At the tip of each drone arm this part grips a 35 mm carbon tube and carries two side plates, 42 mm apart, between which a pair of motors is mounted. Measured back from the tube's end, the plates have clearance holes for M3 screws at 5 and 15 mm, 20.5 mm above and below the tube's axis, and one at 10 mm on the axis, where the tube has a 3.2 mm hole on one side; the motor mountings leave 66 mm of height, and leads leave the tube just beyond its end. The motors lift with up to 150 N on a line 8 mm beyond the tube's end, the pod must not turn on the tube or spread the side plates when it is tightened, and 240 are needed a year.

Tightening must grip the tube without spreading the side plates. The far jaw is not screwed to its plate, so that it can close without drawing that plate in. The clamp is one milled 6061 block, 42 mm wide, 48 mm high and 20 mm long, bored to 35.1 mm and slit by 1.5 mm at the bottom only.

Its solid back has M3 threads for both side plates. Two M3 bolts cross the slit below the tube: they pass freely through the near half and screw into the far jaw, which closes. The near jaw is as thin and gives too, and the near plate goes with it under the bolts' heads. To take up the bore's 0.1 mm of play the slit closes by about π × 0.1 = 0.31 mm, so this plate is drawn in by at most half of that, 0.16 mm, at its lower holes. Neither plate is spread.

The thrust acts 18 mm beyond the clamp's middle, so it bends the grip with only 150 × 0.018 = 2.7 N·m. Friction alone should not have to stop the pod from turning. A further thread on the axis takes an index screw whose tip stands in the tube's hole.

The sides are 3.45 mm thick beside the bore. Four 6 mm holes in the corners save weight, and a chamfer at the bore's inner end helps the tube in.

CAD program (CadQuery, mm):

```python
"""Tube clamp."""

import math
import cadquery as cq

PITCH = {3: 0.5, 4: 0.7, 5: 0.8}
CLEAR = {3: 3.4, 4: 4.5}
LEAD_IN = 0.5
ARM_L = 420
TUBE_D = 35
TUBE_S = 50
TUBE_L = 362
POD_W = 42
TUBE_END = TUBE_S + TUBE_L - ARM_L
CLAMP_L, CLAMP_H, CLAMP_BORE, CLAMP_TAP = 20, 48, TUBE_D + 0.1, 8
CLAMP_X = TUBE_END - CLAMP_L / 2
CLAMP_SCREWS, CLAMP_PINCHES = ([(CLAMP_X + x, z) for x in (-5, 5)] for z in (20.5, -20.5))  # into the clamp's back; across its slit
CLAMP_INDEX = (CLAMP_X, 0)  # its tip stands in a hole of the tube
CLAMP_EYE, CLAMP_EYES = 6, (33.6, 28.6)  # lightening
SLIT_W = 1.5


def tan(degrees):
    return math.tan(math.radians(degrees))


def turned(outline):
    """A body of revolution from (radius, place along the axis) corners."""
    return cq.Workplane("XZ").polyline(outline).close().revolve(360, (0, 0), (0, 1))


def lead_in(d):
    """The chamfer at the mouth of a bore that goes down from z = 0."""
    return turned([(0, 0), (d / 2 + LEAD_IN, 0), (d / 2, -LEAD_IN), (0, -LEAD_IN)])


def tapped_hole(d, depth):
    """A blind thread down from z = 0, with its core hole three pitches deeper."""
    core, deep = (d - PITCH[d]) / 2, depth + 3 * PITCH[d]
    return turned([(0, 0), (d / 2, 0), (d / 2, -depth), (core, -depth), (core, -deep), (0, -deep - core / tan(70))])


def make_tube_clamp():
    """x = 0 is the motors' axis, 8 beyond the tube's end, and x runs outward along the tube; z is up.

    The back, on top, is screwed to both side plates. The pinch bolts come in through the near plate, at -y; the far jaw is free of its plate.
    """
    end = cq.Workplane("YZ", origin=(TUBE_END, 0, 0))
    clamp = (
        end.rect(POD_W, CLAMP_H)
        .circle(CLAMP_BORE / 2)
        .rarray(*CLAMP_EYES, 2, 2)
        .circle(CLAMP_EYE / 2)
        .extrude(-CLAMP_L)
    )
    clamp = clamp.cut(end.center(0, -CLAMP_H / 2).rect(SLIT_W, CLAMP_H).extrude(-CLAMP_L))
    clamp = clamp.cut(lead_in(CLAMP_BORE).rotate((0, 0, 0), (0, 1, 0), -90).translate((TUBE_END - CLAMP_L, 0, 0)))

    for x, z in CLAMP_SCREWS:
        for side in (1, -1):
            screw = tapped_hole(3, CLAMP_TAP).rotate((0, 0, 0), (1, 0, 0), side * 90)
            clamp = clamp.cut(screw.translate((x, -side * POD_W / 2, z)))

    # z of the workplane points to -y
    clamp = clamp.cut(cq.Workplane("XZ").pushPoints(CLAMP_PINCHES).circle(1.5).extrude(POD_W, both=True))
    clamp = clamp.cut(cq.Workplane("XZ").pushPoints(CLAMP_PINCHES).circle(CLEAR[3] / 2).extrude(POD_W))
    clamp = clamp.cut(cq.Workplane("XZ").pushPoints([CLAMP_INDEX]).circle(1.5).extrude(POD_W))
    return clamp


result = make_tube_clamp()
```
